This link joins the shoulder and elbow of a 55 kg SCARA arm; 200 a year. Datum: the shoulder drive's output face, on its axis, x toward the elbow.

The drive has a 142 mm pilot, twelve M6 threads on 132 mm and a 4 mm dowel at radius 66. The elbow's axis is at x = 350, where a 110 mm boss with twelve M6 threads on 96 mm and a 4 mm dowel at radius 48 lands at z = 118. Below, a trim ring lies at z = -6, and outside it, at radius 102 to 141, the pedestal's stop block reaches z = -1 and its screw heads z = 2.5; above, the outer link sweeps at z = 120, with a 124 mm opening round the elbow's axis, and at radius 124 to 164 from that axis its stop block hangs to z = 111.5 and the block's screw heads to z = 111. A 20 mm harness rises through both axes, in sleeves of 40 mm seat diameter, and is laid in by hand between them; a bracket on two M3 screws at (112, ±12), z = 16, holds it. A 38 x 48 x 4 mm shaft seal and an O-ring of 112 mm bore and 1.5 mm cord keep the shoulder drive's grease in. To master the shoulder, a 5 mm pin goes down through the link at (116, 42) into the pedestal. Stop bolts at radius 131, 38° from x (facing down at z = 0), and at (200, ±48), z = 110, each take 13 kN. Tilt is 574 N·m at the shoulder and 302 at the elbow; torque 395 and 214. Separate covers close the top. The arm must be liftable by crane.

Tilt and torque together call for a closed box, yet hands must reach the harness. So the link is a cored A356 sand casting with a deck under its covers. The sides are nearly 8 mm thick, the floor 8 and the deck 6. A 156 mm opening with a slot toward the elbow gives access to the hub's screws and the harness.

A 4 mm deep pilot at each joint centres the drives, and a dowel sets the angle. Near the elbow the casting closes over at full height, behind a 16 mm bulkhead, and opens downward instead; the twelve elbow screws go in from there.

The two upper stop bolts stand on cones, 20 mm across at the top and 32 at the deck, because bending grows toward the root. Webs under the deck carry the blow to the side walls. The lower stop bolt has its own boss.

Two M10 eyebolt holes at (95, ±47) take eyebolts for the crane. They lie under the shoulder cover, and over the arm's centre of mass only with the elbow folded to one side, and then only the hole on that side: lift by one eyebolt there, not by both. Strap the elbow to its stop before lifting: it has no brake, and an arm lifted unfolded, or by the other hole, tips and swings. Seats and threads are machined from above and below only.

The part in CadQuery (millimetres):

```python
"""Inner link. Its origin is on the shoulder's axis at bench level, z up: the brief's datum, the drive's output face, is at z = 370 here."""

import math
import cadquery as cq

INNER_LENGTH = 350
PITCH = {3: 0.5, 4: 0.7, 5: 0.8, 6: 1.0, 8: 1.25, 10: 1.5, 12: 1.75}
CLEAR = {3: 3.4, 4: 4.5, 5: 5.5, 6: 6.6, 8: 9, 12: 14}
COUNTERBORE = {3: 6, 4: 8, 5: 9.5, 6: 11, 8: 15}
LEAD_IN, CAST_BLEND = 0.5, 3


class Holes:
    def __init__(self, name, kind, d, depth, places):
        self.name, self.kind, self.d, self.depth, self.places = name, kind, d, depth, places


def polar(r, angle):
    return r * math.cos(math.radians(angle)), r * math.sin(math.radians(angle))


def circle(pcd, count, start=0):
    return [polar(pcd / 2, start + 360 * k / count) for k in range(count)]


def both_sides(*points):
    return [(x, side * y) for x, y in points for side in (1, -1)]


def about(centre, points):
    return [(centre[0] + x, centre[1] + y) for x, y in points]


def on(points, z, way=1):
    """Mouths of holes in a level face that looks up (1) or down (-1)."""
    return [cq.Plane(origin=(x, y, z), xDir=(1, 0, 0), normal=(0, 0, way)) for x, y in points]


class Drive:
    def __init__(self, od, out_pcd, out_m, hub, out_ring, face):
        self.od, self.out_pcd, self.out_m = od, out_pcd, out_m
        self.hub, self.out_ring, self.face = hub, out_ring, face


SHOULDER = Drive(od=142, out_pcd=132, out_m=6, hub=16, out_ring=112, face=370)
ELBOW = Drive(od=142, out_pcd=132, out_m=6, hub=33, out_ring=112, face=505)
REDUCER_SCREWS = 12
HUB_RECESS = 4
CORD, GROOVE_WIDTH, GROOVE_DEPTH = 1.5, 2, 1.15
HUB_SEAL = (38, 48, 4)
OUTPUT_BOSS = (110, 17)
NECK_PCD = 96
SLEEVE_FLANGE = (64, 4)
SLEEVE_SEAT = 40
SLEEVE_SCREWS = circle(54, 3)
OUTPUT_DOWEL = (4, 16)
MASTER_PIN = 5
MASTER_WAY = 10
SHOULDER_MASTER_AT = (116, 42)


def output_circle(drive):
    return circle(drive.out_pcd, REDUCER_SCREWS, 15)


def output_dowel(drive):
    return [(drive.out_pcd / 2, 0)]


NECK_SCREWS = circle(NECK_PCD, REDUCER_SCREWS, 15)
NECK_DOWEL = [(NECK_PCD / 2, 0)]
DOG_RADIUS, DOG_ANGLE, DOG_BOLT, DOG_BOSS, DOG_BOSS_Z = 131, 38, (10, 20, 16, 6.4), 20, 370
INNER_PLAN = [(0, 0, 102), (INNER_LENGTH, 0, 77)]
INNER_BOTTOM, INNER_STEP, INNER_RIM, INNER_FLOOR = 375, 403, 456, 383
INNER_BELLY = [(11, INNER_BOTTOM), (6.5, 382), (5, INNER_STEP)]
INNER_WALL = [(0, INNER_STEP), (1, INNER_RIM)]
INNER_CROWN = [(1.3, 466, 1.2), (9, 475, 1.5), (24, 485, 2), (45, 491, 2.6)]
INNER_ROOM = [(19, INNER_FLOOR), (14, 388), (12.5, 406), (8, 414), (8.5, 453), (20, 461), (45, 467)]
INNER_DECK, RIM_WIDTH, BULKHEAD, DECK_OPENING, DECK_SLOT = (448, 454), 20, (236, 252), 156, (115, 64)
LIFTING_EYES, EYE_BOSS, EYE_BOSS_UNDER = both_sides((95, 47)), 24, 430
HUB_D, HUB_PAD, TOWER_D, TOWER_TOP, NECK_D = 194, 150, 136, 486, 120
HUB_UNDER, HUB_INSIDE = SHOULDER.face - HUB_RECESS, SHOULDER.face + SHOULDER.hub
NECK_SEAT, TOWER_INSIDE, TOWER_ROOM, SPOT_FACE = ELBOW.face - OUTPUT_BOSS[1], ELBOW.face - ELBOW.hub, 113, 2
NECK_TOP, MASTER_BOSS, MASTER_BOSS_TOP = NECK_SEAT + HUB_RECESS, 16, 395
LID_D, LID_SEAT, LID_SCREWS = 132, 373, about((INNER_LENGTH, 0), circle(123, 4, 45))
COVER_END = 246
CAP_COVER_SCREWS, LINK_COVER_SCREWS, COVER_BOSS = both_sides((62, 83), (-80, 36)), both_sides((122, 79), (236, 71)), 16
ELBOW_STOPS, STOP_POST, STOP_POST_TOP, STOP_POST_LEAN = both_sides((200, 48)), 20, 480, 13
SCOOP_X, SCOOP = 175, [(372, 34), (401, 27)]
BRACKET_X = 125
BRACKET_SCREWS = [(-13, -12), (-13, 12)]
BRACKET_PAD_AT = (BRACKET_X - 10, 0)
BRACKET_PAD = (28, 40, 4)
INNER_EARTH = Holes("earth screw", "tap", 4, 8.5, on([(46, 2.5)], HUB_INSIDE))
INNER_TOP_HOLES = [
    Holes("cover screws", "tap", 4, 9, on(CAP_COVER_SCREWS + LINK_COVER_SCREWS, INNER_RIM)),
    Holes("elbow stop bolts", "tap", 8, 22, on(ELBOW_STOPS, STOP_POST_TOP)),
    Holes("shoulder sleeve screws", "tap", 4, 8, on(SLEEVE_SCREWS, HUB_INSIDE)),
    Holes("harness bracket screws", "tap", 3, 7, on(about((BRACKET_X, 0), BRACKET_SCREWS), HUB_INSIDE)),
    Holes("elbow flange screws", "through", CLEAR[6], NECK_SEAT - TOWER_INSIDE + SPOT_FACE, on(about((INNER_LENGTH, 0), NECK_SCREWS), NECK_SEAT)),
    INNER_EARTH,
    Holes("lifting eyes", "tap", 10, 18, on(LIFTING_EYES, INNER_RIM)),
    Holes("elbow flange dowel", "ream", OUTPUT_DOWEL[0], OUTPUT_DOWEL[1] / 2, on(about((INNER_LENGTH, 0), NECK_DOWEL), NECK_SEAT)),
    Holes("way for the mastering pin", "through", MASTER_WAY, INNER_RIM - EYE_BOSS_UNDER, on([SHOULDER_MASTER_AT], INNER_RIM)),
]
INNER_UNDER_HOLES = [
    Holes("shoulder reducer screws", "through", CLEAR[SHOULDER.out_m], SHOULDER.hub, on(output_circle(SHOULDER), SHOULDER.face, -1)),
    Holes("elbow screw seats", "flat", COUNTERBORE[6], SPOT_FACE, on(about((INNER_LENGTH, 0), NECK_SCREWS), TOWER_INSIDE - SPOT_FACE, -1)),
    Holes("elbow sleeve screws", "tap", 4, 8, on(about((INNER_LENGTH, 0), SLEEVE_SCREWS), TOWER_INSIDE, -1)),
    Holes("lid screws", "tap", 3, 5.5, on(LID_SCREWS, LID_SEAT, -1)),
    Holes("shoulder dog bolt", "tap", DOG_BOLT[0], 22.5, on([polar(DOG_RADIUS, DOG_ANGLE)], DOG_BOSS_Z, -1)),
    Holes("shoulder reducer dowel", "ream", OUTPUT_DOWEL[0], OUTPUT_DOWEL[1] / 2, on(output_dowel(SHOULDER), SHOULDER.face, -1)),
    Holes("mastering pin", "ream through", MASTER_PIN, MASTER_BOSS_TOP - INNER_BOTTOM, on([SHOULDER_MASTER_AT], INNER_BOTTOM, -1)),
]


def rounds(points, d, z0, z1):
    """Round bosses or bores from z0 to z1."""
    return cq.Workplane("XY", origin=(0, 0, z0)).pushPoints(points).circle(d / 2).extrude(z1 - z0)


def drafted(points, d, z0, z1, taper):
    """Round bosses with draft from z0 to z1; d holds at z0."""
    end = d - 2 * abs(z1 - z0) * math.tan(math.radians(taper))
    (low, d_low), (high, d_high) = sorted([(z0, d), (z1, end)])
    cones = [cq.Solid.makeCone(d_low / 2, d_high / 2, high - low, cq.Vector(x, y, low)) for x, y in points]
    return cq.Workplane(obj=cq.Compound.makeCompound(cones))


def slab(centre, size, z0, z1):
    """A block or pocket from z0 to z1; size: length and width."""
    return cq.Workplane("XY", origin=(*centre, z0)).rect(*size).extrude(z1 - z0)


def beyond(x):
    """All the space past x."""
    return cq.Workplane("YZ", origin=(x, 0, 0)).rect(1000, 1200).extrude(500)


def spare_depth(holes):
    """How much deeper a blind hole is drilled than it is tapped or reamed."""
    return 3 * PITCH[holes.d] if holes.kind == "tap" else 1 if holes.kind == "ream" else 0


def core_size(holes):
    return round(holes.d - PITCH[holes.d] + 0.01, 1) if holes.kind == "tap" else round(holes.d - 0.2, 1)


def bores(places, d, depth):
    return cq.Compound.makeCompound([cq.Solid.makeCylinder(d / 2, depth, place.origin, place.zDir * -1) for place in places])


def drill(part, *groups):
    for holes in groups:
        part = part.cut(bores(holes.places, holes.d, holes.depth))
        if spare_depth(holes):
            part = part.cut(bores(holes.places, core_size(holes), holes.depth + spare_depth(holes)))
    return part


def seat(place, d, depth, lead_in=LEAD_IN):
    """A machined round seat with its lead-in."""
    r = d / 2
    profile = [(0, 0), (r + lead_in, 0), (r, -lead_in), (r, -depth), (0, -depth)]
    tool = cq.Workplane("XZ").polyline(profile).close().revolve(360, (0, 0, 0), (0, 1, 0))
    return tool.val().moved(cq.Location(place))


def outline(circles, inset=0, z=0, fall=0):
    """The band laid anticlockwise round circles of (x, y, radius)."""
    circles = [(x, y, r - inset) for x, y, r in circles]
    pairs = list(zip(circles, circles[1:] + circles[:1]))
    normals = [math.degrees(math.atan2(b[1] - a[1], b[0] - a[0]) - math.acos((a[2] - b[2]) / math.dist(a[:2], b[:2]))) for a, b in pairs]
    edges = []
    for (a, b), start, end in zip(pairs, normals[-1:] + normals, normals):
        arc = about(a, [polar(a[2], angle) for angle in (start, start + (end - start) % 360 / 2, end)])
        first, middle, last, following = [cq.Vector(x, y, 0) for x, y in arc + about(b, [polar(b[2], end)])]
        edges += [cq.Edge.makeThreePointArc(first, middle, last), cq.Edge.makeLine(last, following)]
    return cq.Wire.assembleEdges(edges).moved(cq.Location(cq.Vector(0, 0, z), cq.Vector(0, 1, 0), fall))


def lofted(circles, levels, ruled=True):
    return cq.Workplane(obj=cq.Solid.makeLoft([outline(circles, *level) for level in levels], ruled))


def inner_crown():
    """The crowned top of the inner link, from its rim up."""
    top = lofted(INNER_PLAN, [INNER_WALL[1], INNER_CROWN[0]])
    return top.union(lofted(INNER_PLAN, INNER_CROWN, ruled=False))


def inner_outside():
    elbow = [(INNER_LENGTH, 0)]
    link = (
        inner_crown()
        .intersect(beyond(COVER_END))
        .union(lofted(INNER_PLAN, INNER_WALL))
        .union(lofted(INNER_PLAN, INNER_BELLY))
    )
    (scoop_z, scoop_r), (scoop_top, scoop_top_r) = SCOOP
    for side in (1, -1):
        link = link.cut(cq.Solid.makeCone(scoop_r, scoop_top_r, scoop_top - scoop_z, cq.Vector(SCOOP_X, side * 112, scoop_z)))
    link = (
        link.union(drafted([(0, 0)], HUB_D + 1.4, INNER_STEP, HUB_UNDER, taper=1.1))
        .union(drafted([polar(DOG_RADIUS, DOG_ANGLE)], DOG_BOSS + 1, INNER_BOTTOM + 14, DOG_BOSS_Z, taper=1.5))
        .union(drafted(elbow, TOWER_D + 1, INNER_RIM, TOWER_TOP, taper=1.5))
        .union(drafted(elbow, NECK_D, TOWER_TOP, NECK_TOP, taper=2))
        .union(drafted(elbow, LID_D + 0.5, INNER_BOTTOM + 3, LID_SEAT, taper=2))
    )
    # the hollow corners run round the inside of the two level ledges
    ledges = link.faces("|Z").filter(lambda face: min(abs(face.Center().z - z) for z in (INNER_STEP, TOWER_TOP)) < 0.01)
    corners = [edge for face in ledges.vals() for wire in face.innerWires() for edge in wire.Edges()]
    return link.newObject(corners).fillet(CAST_BLEND)


def stop_posts():
    """Cones on the deck, each stronger than the stop bolt in it."""
    root = STOP_POST + 2 * (STOP_POST_TOP - INNER_DECK[1]) * math.tan(math.radians(STOP_POST_LEAN))
    return drafted(ELBOW_STOPS, root, INNER_DECK[1], STOP_POST_TOP, taper=STOP_POST_LEAN)


def inner_room():
    """The cored inside and the room over the deck, open under the elbow, less the bosses."""
    (under, deck), above = INNER_DECK, NECK_TOP + 5
    box = (
        lofted(INNER_PLAN, INNER_ROOM)
        .cut(slab((0, 0), (2 * BULKHEAD[1], 2 * BULKHEAD[1]), under, above))
        .edges(cq.selectors.BoxSelector((-200, -200, under - 0.01), (BULKHEAD[1] - 1, 200, under + 0.01)))
        .fillet(CAST_BLEND)
    )
    slot = cq.Workplane("XY", origin=(DECK_SLOT[0] / 2, 0, under)).slot2D(sum(DECK_SLOT), DECK_SLOT[1]).extrude(deck - under)
    bracket_pad = slab(BRACKET_PAD_AT, BRACKET_PAD[:2], INNER_BOTTOM, HUB_INSIDE).edges("|Z").fillet(BRACKET_PAD[2])
    room = (
        lofted(INNER_PLAN, [(RIM_WIDTH, deck), (RIM_WIDTH, above)])
        .cut(beyond(BULKHEAD[0]))
        .union(rounds([(0, 0)], DECK_OPENING, under, deck))
        .union(slot)
        .union(box)
        .union(rounds([(INNER_LENGTH, 0)], TOWER_ROOM, LID_SEAT - 10, TOWER_INSIDE - SPOT_FACE))
        .cut(rounds([(0, 0)], HUB_PAD, INNER_BOTTOM, HUB_INSIDE))
        .cut(bracket_pad)
        .cut(rounds(LIFTING_EYES, EYE_BOSS, EYE_BOSS_UNDER, INNER_RIM))
        .cut(rounds(CAP_COVER_SCREWS + LINK_COVER_SCREWS, COVER_BOSS, INNER_BOTTOM, INNER_RIM))
        .cut(rounds([polar(DOG_RADIUS, DOG_ANGLE)], DOG_BOSS, INNER_BOTTOM, INNER_BOTTOM + 28))
        .cut(rounds([SHOULDER_MASTER_AT], MASTER_BOSS, INNER_BOTTOM, MASTER_BOSS_TOP))
    )
    for x, y in ELBOW_STOPS:
        room = room.cut(slab((x, y + math.copysign(20, y)), (7, 40), INNER_BOTTOM, under))
    return room


HUB_SEATS = [
    ("reducer pilot", on([(0, 0)], HUB_UNDER, -1)[0], SHOULDER.od, HUB_RECESS),
    ("seal seat", on([(0, 0)], SHOULDER.face, -1)[0], HUB_SEAL[1], HUB_SEAL[2]),
    ("sleeve bore", on([(0, 0)], SHOULDER.face + HUB_SEAL[2], -1)[0], SLEEVE_SEAT, SHOULDER.hub - HUB_SEAL[2]),
]
NECK_SEATS = [
    ("flange pilot", on([(INNER_LENGTH, 0)], NECK_TOP)[0], OUTPUT_BOSS[0], HUB_RECESS),
    ("sleeve bore", on([(INNER_LENGTH, 0)], NECK_SEAT)[0], SLEEVE_SEAT, NECK_SEAT - TOWER_INSIDE),
]

link = inner_outside().cut(inner_room()).union(stop_posts())
for _, place, d, depth in HUB_SEATS + NECK_SEATS:
    link = link.cut(seat(place, d, depth))

# face groove for the O-ring
ring_groove = (
    cq.Workplane("XY", origin=(0, 0, SHOULDER.face))
    .circle((SHOULDER.out_ring + CORD + GROOVE_WIDTH) / 2)
    .circle((SHOULDER.out_ring + CORD - GROOVE_WIDTH) / 2)
    .extrude(GROOVE_DEPTH)
)
link = link.cut(ring_groove)
link = link.cut(rounds([(INNER_LENGTH, 0)], SLEEVE_FLANGE[0] + 4, TOWER_INSIDE - SPOT_FACE, TOWER_INSIDE))
link = drill(link, *INNER_TOP_HOLES, *INNER_UNDER_HOLES)

result = link
```
